The lid of this cargo robot's hull is also its load floor. It carries 40 kg in two tins and must come off for service. Mass counts.

Measure from the hull's front edge and centreline.
- Hull outline: 400 mm wide, 640 long; behind 583 mm the sides run in to ±150 at the rear edge.
- M6 threads in the rim: at ±185, 15, 153, 291, 429 and 567 mm back; at ±62, 15 back; at ±45 and ±135, 625 back. The lid rests on their heads, over a foam gasket.
- A 20 mm wide cross member, 277 mm back, lies 1.5 mm below the lid.
- The front tin, 344 mm wide, overhangs the front edge by 34 mm. It stands on a narrow rim, with its bottom 7 mm above the floor. Braking downhill can push the load forward with 250 N, and the lid must stop it. A nose beam starts 84 mm ahead.
- A separate aluminium rear stop will be joined on top.

It lives in rain and mud.

A flat plate that follows the hull's outline covers the gasket and leaves a clear floor. I choose 3 mm aluminium 5052-H32. It weighs about 2 kg, where steel of the same thickness would weigh 6, and it welds well to the aluminium rear stop. If the middle sags by 1.5 mm under load, it lands on the cross member.

Sixteen 6.6 mm holes match the M6 threads. The two bolt heads at ±62 lie under the front tin; they are 4 mm high and fit inside its rim. The outer corners have a 4 mm radius.

The front stop is folded from the same sheet, so it needs no extra piece or joint. A 200 mm wide tongue runs forward under the overhanging tin and turns up 20 mm above the floor. Its rear face stands 4 mm ahead of the tin. With 250 N at its top edge, the bend sees 250 × 20 / (200 × 3² / 6) = 17 MPa. The upturned edge is 5 mm narrower at each end.

Laser cutting and one fold make this simple outline, with no tooling.

The model, in build123d:

```python
"""Lid. y = 0 lies 305 mm behind the hull's front edge, and the front is toward -y; x = 0 is the centreline, z = 0 the plate's underside."""

import math
from build123d import *

SIDES = (-1, 1)
PLATE_T = 3
CLEAR = {3: 3.4, 4: 4.5, 5: 5.5, 6: 6.6, 8: 9, 10: 11}
HULL_X = 200
HULL_FRONT, HULL_REAR = -305, 335
SIDE_REAR, STERN_X = 278, 150
FRAME_W = 30
LID_STEP, LID_EDGE = 138, FRAME_W / 2
LID_BOLTS = ([(s * (HULL_X - LID_EDGE), HULL_FRONT + LID_EDGE + k * LID_STEP) for s in SIDES for k in range(5)]
             + [(s * 62, HULL_FRONT + LID_EDGE) for s in SIDES] + [(x, HULL_REAR - LID_EDGE) for x in (-135, -45, 45, 135)])
LIP_Y, LIP_W, LIP_H = -346, 200, 20  # the front cargo stop, a lip folded up from the lid behind the front beam


def both(half):
    """A symmetric outline from its +x half."""
    return [*half, *((-x, y) for x, y in reversed(half))]


def outline(points, radius=0):
    turn = sum(a[0] * b[1] - a[1] * b[0] for a, b in zip(points, [*points[1:], points[0]]))
    with BuildSketch() as sketch:
        Polygon(*(points if turn > 0 else points[::-1]), align=None)
        if radius:
            fillet(sketch.vertices(), radius)
    return sketch.sketch


def flats(plane, corners):
    """The plane of each flat of a folded sheet: x along the profile, y along the folds, z into the metal."""
    points = [plane.from_local_coords(c) for c in corners]
    return [Plane(a, (b - a).normalized(), (b - a).cross(plane.z_dir).normalized()) for a, b in zip(points, points[1:])]


def folded(plane, corners, t, spans):
    """Sheet of thickness t on the right of a profile, bent with an inside radius of t. spans: its two edges at each corner."""
    faces = flats(plane, corners)
    spans = spans if isinstance(spans, list) else [spans] * len(corners)
    turns = [0, *(math.atan2(a.x_dir.cross(b.x_dir).dot(plane.z_dir), a.x_dir.dot(b.x_dir)) for a, b in zip(faces, faces[1:])), 0]
    backs = [(t if turn > 0 else 2 * t) * math.tan(abs(turn) / 2) for turn in turns]
    with BuildPart() as sheet:
        for k, face in enumerate(faces):
            end, turn = math.dist(corners[k], corners[k + 1]) - backs[k + 1], turns[k + 1]
            (a, b), (c, d) = spans[k], spans[k + 1]
            extrude(face * outline([(backs[k], a), (end, c), (end, d), (backs[k], b)]), t, face.z_dir)
            if turn:
                edge = Face(Wire.make_polygon([face.from_local_coords((end, y, z)) for y, z in ((c, 0), (d, 0), (d, t), (c, t))]))
                revolve(edge, Axis(face.from_local_coords((end, 0, -t if turn > 0 else 2 * t)), plane.z_dir * turn), math.degrees(abs(turn)))
    return sheet.part


HULL_OUTLINE = both([(HULL_X, HULL_FRONT), (HULL_X, SIDE_REAR), (STERN_X, HULL_REAR)])

with BuildPart() as lid:
    with BuildSketch():
        add(outline(HULL_OUTLINE, 4))
        with Locations(*LID_BOLTS):
            Circle(CLEAR[6] / 2, mode=Mode.SUBTRACT)
    extrude(amount=PLATE_T)
    add(folded(Plane.YZ, [(HULL_FRONT, 0), (LIP_Y, 0), (LIP_Y, PLATE_T + LIP_H)], PLATE_T, [(-LIP_W / 2, LIP_W / 2)] * 2 + [(5 - LIP_W / 2, LIP_W / 2 - 5)]))  # front cargo stop

result = lid.part
```
